Above a row of sixteen battery cells lie bare aluminium links, at up to 58 V across the row. Fitters work over them with tools and cables. This part covers them.

- Rests on a plastic carrier 376.5 x 134 mm, on upright walls 1.5 mm wide along both long edges and on short ones between the links. Their tops are 7 mm above the cells.
- The links' arches reach 6.1 mm above the cells.
- Each cell has a vent of 14 x 8 mm on the row's centre line, its long side across the row, at 23.5 mm pitch. Hot gas must leave upwards without hindrance.
- No loose fasteners above live parts.
- Flame-retardant to V-0.
- 60,000 a year.

A dropped screwdriver must meet plastic first, while gas from any cell must still get out. So the cover is a closed sheet with one slot over each vent.

I cut it from 0.5 mm V-0 polycarbonate with a steel-rule die. It has the carrier's outline, 376.5 x 134 mm with 2 mm corners, and is glued to the tops of the carrier's walls. No screw is needed above the links. Lying 7 mm above the cells, it clears the arches by 0.9 mm.

The sixteen slots measure 16 x 10 mm, 1 mm more than the vents all round, so a small error in placing does not cover a vent. At 23.5 mm pitch, 13.5 mm of sheet remains between neighbours, far more than the die needs.

The part in FreeCAD (millimetres):

```python
"""Top liner."""

import FreeCAD as App
import Part
from FreeCAD import Vector


def spaced(count, pitch):
    return [(k - (count - 1) / 2) * pitch for k in range(count)]


CELLS = 16
CELL_T = 22
FILM = 0.5
VENT = (16, 10)
SPACER_FITTED = 1.5
END_T = 1
PITCH = CELL_T + SPACER_FITTED
ROW_L = CELLS * PITCH - SPACER_FITTED + 2 * END_T
CELL_XS = spaced(CELLS, -PITCH)
CARRIER_W = 134


def vents():
    length, width = VENT
    r = width / 2
    y = length / 2 - r
    outline = Part.Wire([
        Part.LineSegment(Vector(r, -y, 0), Vector(r, y, 0)).toShape(),
        Part.Arc(Vector(r, y, 0), Vector(0, y + r, 0), Vector(-r, y, 0)).toShape(),
        Part.LineSegment(Vector(-r, y, 0), Vector(-r, -y, 0)).toShape(),
        Part.Arc(Vector(-r, -y, 0), Vector(0, -y - r, 0), Vector(r, -y, 0)).toShape(),
    ])
    slot = Part.Face(outline).extrude(Vector(0, 0, FILM))
    return [slot.translated(Vector(x, 0, 0)) for x in CELL_XS]


liner = Part.makeBox(ROW_L, CARRIER_W, FILM, Vector(-ROW_L / 2, -CARRIER_W / 2, 0))
corners = [e for e in liner.Edges if e.BoundBox.ZLength > FILM / 2]
liner = liner.makeFillet(2, corners)
liner = liner.cut(Part.makeCompound(vents()))

result = liner
Part.show(result)
```
